While a servo motor is being built, its rotor sits in the front casting with only the front bearing fitted. Springs under that bearing push it out with about 70 N. Something must keep it in until the rear bearing takes over; after that it must not touch.

Zero is the front casting's rear face, positive rearward. The bearing is 35 mm across and in service its rear face lies at -0.4 mm. Only its outer ring, from about 30 mm diameter outward, may be touched. Three M2 screws come through from the front at 21.2 mm radius, 120° apart, and reach 1.8 mm.

The piece goes on over the finished rotor, which is 25.7 mm in diameter. Round it stands a wall of 48.7 mm bore, and the winding begins at 2.3 mm. We need 20,000 a year.

A flat ring does the job. Screwed against the casting's face, it stands 0.4 mm behind the bearing in service and catches it during assembly.

The 31 mm bore passes over the rotor with 2.6 mm a side to spare. It overlaps the bearing by 2 mm all round, on the outer ring only. The 48 mm outside drops freely into the 48.7 mm wall.

The screws come from the front, and nuts behind the ring would foul the winding, so the ring itself is tapped M2. At 1.5 mm thick it has nearly four turns of thread, ample for 70 / 3 = 23 N a screw. It also stays 0.8 mm clear of the winding.

It is blanked from DC01 sheet, drilled and tapped in a jig, and zinc plated against rust. Both faces are alike, so it cannot go in the wrong way up.

The model, in CadQuery:

```python
"""Front retainer. Keeps the rotor in the front bracket until the rear bearing is in; in service it stands clear of the bearing."""

import cadquery as cq

NOSE_SCREW_R = 21.2
NOSE_SCREW_ANGLE = 90
FRONT_RETAINER_D, FRONT_RETAINER_BORE, RETAINER_T = 48, 31, 1.5


def make_ring(bore, outside, height):
    """A plain ring that stands on z = 0."""
    return cq.Workplane("XY").circle(outside / 2).circle(bore / 2).extrude(height)


screw_holes = (
    cq.Workplane("XY")
    .polarArray(NOSE_SCREW_R, NOSE_SCREW_ANGLE, 360, 3)
    .circle(2 / 2)
    .extrude(RETAINER_T)
)

result = make_ring(FRONT_RETAINER_BORE, FRONT_RETAINER_D, RETAINER_T).cut(screw_holes)
```
